In a damper's 9.5 mm steel bore, this piston must block the oil on the way in, apart from what passes through a groove in the bore, and let it back freely on the way out. A loose steel ring, 8.6 mm outside, 4.3 mm inside and 0.3 mm thick, acts as the valve. It needs 0.3 mm of lift between the piston and a backing disc, whose pips stand 0.2 mm high.

The piston sits on a 2.48 mm stem against a 3.94 mm shoulder of the rod, and helps to guide the rod. Pressure on the valve side reaches 16.5 MPa. 30,000 a year.

Free-cutting brass runs well in a steel bore and turns quickly. The running face, valve seat and 2.5 mm bore are cut in one chucking, so that the seat is square to the bore.

The flange is 9.46 mm across, which leaves 0.02 mm a side; most of the oil must then take the groove. Its 4 mm length guides the rod, and 0.2 mm chamfers break its edges.

A neck, 4 mm across, carries the ring with 0.15 mm of side play. Its length sets the lift: 0.8 − 0.3 for the ring − 0.2 for the pips = 0.3 mm.

Four ports of 1.2 mm lie on a 3.2 mm radius. They reach from 2.6 to 3.8 mm, and the ring covers 2.15 to 4.3 mm, so it still overlaps them by 0.3 mm when pushed to one side. Small ports also let a thin ring bridge them at full pressure.

The model, in OpenSCAD:

```openscad
// Piston. The end of the neck, which carries the valve ring, lies at z = 0.

$fn = 96;

BORE = 9.5;
PISTON_D = BORE - 0.04;  // it runs in the bore
FLANGE_L = 4;
PISTON_EDGE = 0.2;
PISTON_HOLE = 2.5;
NECK_D = 4;
NECK_L = 0.8;
PORTS = 4;
PORT_D = 1.2;
PORT_AT = 3.2;

eps = 0.01;

module neck() {
    cylinder(d = NECK_D, h = NECK_L + eps);
}

module flange() {
    r = PISTON_D / 2;
    translate([0, 0, NECK_L])
        rotate_extrude()
            polygon([
                [0, 0],
                [r - PISTON_EDGE, 0],
                [r, PISTON_EDGE],
                [r, FLANGE_L - PISTON_EDGE],
                [r - PISTON_EDGE, FLANGE_L],
                [0, FLANGE_L]
            ]);
}

module hole(d) {
    translate([0, 0, -eps])
        cylinder(d = d, h = NECK_L + FLANGE_L + 2 * eps);
}

module piston() {
    difference() {
        union() {
            flange();
            neck();
        }
        hole(PISTON_HOLE);
        for (i = [0 : PORTS - 1])
            rotate([0, 0, i * 360 / PORTS])
                translate([PORT_AT, 0, 0])
                    hole(PORT_D);
    }
}

piston();
```
